- Keeps a rover wheel's two bearings in their housing. Their outer rings only slide in, so all outward thrust comes here, about 0.1 kN and twice that in jolts.
- Datum: the housing's outer end face, on the wheel's axis. The outer bearing, 20 × 32 × 7 mm, ends flush with it.
- The housing's nose is 53 mm across, and has room for M3 threads outside the bearing bore.
- Four sunk M4 motor screws lie in the same face, on a 42 mm circle in holes of 7.5 mm, at 45° to the vertical; they should be covered.
- The turning hub has a 23.5 mm neck here, and a 40 mm flange that starts 5 mm beyond the face.
- The hub arrives with its bearings pressed on, and the screws must be reached after that.
- Four a year.

The bearings are already on the hub, so this ring has to wait behind them on the neck, and its screws must be driven past the hub's flange. That settles the screw circle. On 47 mm, an M3 button head of 5.7 mm comes in to a radius of 20.65 mm, just outside the flange's 20.

The ring is laser-cut from 1.5 mm 6061-T6. With the 1.65 mm heads it takes 3.2 of the 5 mm under the flange, so nothing rubs. A 29 mm bore laps the bearing's outer ring by 1.5 mm all round and clears the turning neck by 2.75.

Outside it matches the 53 mm nose, so it also covers the sunk motor screws. Its own screws stand midway between those, where the nose has metal for their threads. The four 3.4 mm holes keep 1.3 mm of metal to the edge. That is enough, because thrust pulls along the screws and not toward the rim: 0.2 kN is 50 N each.

The model, in CadQuery:

```python
"""Bearing retainer. Holds the wheel bearings' outer rings in the sleeve."""

import cadquery as cq

T15 = 1.52
CLEAR = {3: 3.4, 4: 4.5, 5: 5.5, 6: 6.6, 8: 9.0}
SLEEVE_NOSE = 53
RETAINER_PCD = 47

ring = (
    cq.Workplane("XY")
    .circle(SLEEVE_NOSE / 2)
    .circle(29 / 2)
    .polarArray(RETAINER_PCD / 2, 0, 360, 4)
    .circle(CLEAR[3] / 2)
    .extrude(T15)
)

result = ring
```
